An instruction card hangs in the header of a test cell, beside the stop button. It needs something to hang on.

Two level rails of 40 mm slotted profile run above each other with 305 mm between them. Their facing slots take M5 nuts that slide, on a line 20 mm behind the rails' front. Between the corner post and the stop button's box there are 84 mm of width. A header panel closes the rear, lying against the back of the rails.

The card is held by two 6 mm fasteners, 251 mm apart on a vertical line 17 mm from the bracket's right edge, centred between the rails. It weighs next to nothing. The bracket's front should not stand out past the rails.

With so little load, a folded strip of 2 mm aluminium is enough: laser-cut, bent into a shallow channel and powder coated.

The channel is 80 mm wide and 304.5 over its two flanges, plus 0 and minus 0.5, measured before coating. The fold must not come out larger, or it won't go in: the coat adds 0.1 to 0.2 mm over the two flanges, so a channel folded to the full 305 would jam between the rails. At 304.5 it is 304.7 at most with its coat, and has 0.3 mm to spare; the screws then draw the flanges onto the rails, so they lie flat on both. Each flange has one 5.5 mm hole over the slot, for an M5 screw into a sliding nut. The flanges end 4 mm short of the header panel, and the front lies 1 mm behind the rails' faces.

From the right edge I cut out a window, 36 wide and 225 high. What remains is a 44 mm upright with a 39.75 mm high tab at top and bottom. The tabs carry the two 6 mm holes for the card.

The part in OpenSCAD (millimetres):

```openscad
// Card bracket.

$fn = 96;
eps = 0.01;

CLEAR_M5 = 5.5;

HEIGHT = 1920;
PROFILE = 40;
HEADER_Z = 1555;
TOP_Z = HEIGHT - PROFILE / 2;
HEADER_GAP = [HEADER_Z + PROFILE / 2, TOP_Z - PROFILE / 2];
BRACKET_X = [-558, -514, -478];
BRACKET_TAB = 40;  // from the rail to the window
TRIM_T = 2;
TRIM_DEEP = 34;
TRIM_HIGH = HEADER_GAP[1] - HEADER_GAP[0] - 0.5;  // over the flanges, +0 -0.5 before coating; leaves room for the coat

left = BRACKET_X[0];
waist = BRACKET_X[1];
right = BRACKET_X[2];
high = HEADER_GAP[1] - HEADER_GAP[0];
face = 1 - PROFILE / 2;

module rounded(length, width, radius) {
    offset(r = radius)
        square([length - 2 * radius, width - 2 * radius], center = true);
}

// The section of the sheet, with an inside radius of TRIM_T.
module folded() {
    back = face + TRIM_T / 2 + TRIM_DEEP;
    bend = 2 * TRIM_T;

    module core() {
        translate([face + bend, bend - TRIM_HIGH / 2])
            square([back - face, TRIM_HIGH - 2 * bend]);
    }

    intersection() {
        difference() {
            offset(r = bend) core();
            offset(r = TRIM_T) core();
        }
        translate([face - 1, -TRIM_HIGH / 2 - 1])
            square([back - face + 1, TRIM_HIGH + 2]);
    }
}

// An upright between the header's rails; y = 0 is their slot.
module header_trim(width) {
    difference() {
        rotate([90, 0, 90])
            linear_extrude(width, center = true)
                folded();
        // Screws through both flanges
        cylinder(d = CLEAR_M5, h = TRIM_HIGH + 2, center = true);
    }
}

difference() {
    header_trim(right - left);

    // Window, open to the right, and the holes in the tabs
    translate([(right - left) / 2, face + TRIM_T + eps, 0])
        rotate([90, 0, 0])
            linear_extrude(TRIM_T + 2 * eps) {
                rounded(2 * (right - waist), high - 2 * BRACKET_TAB, 3);
                for (side = [-1, 1])
                    translate([-17, side * (high / 2 - 27)])
                        circle(d = 6);
            }
}
```
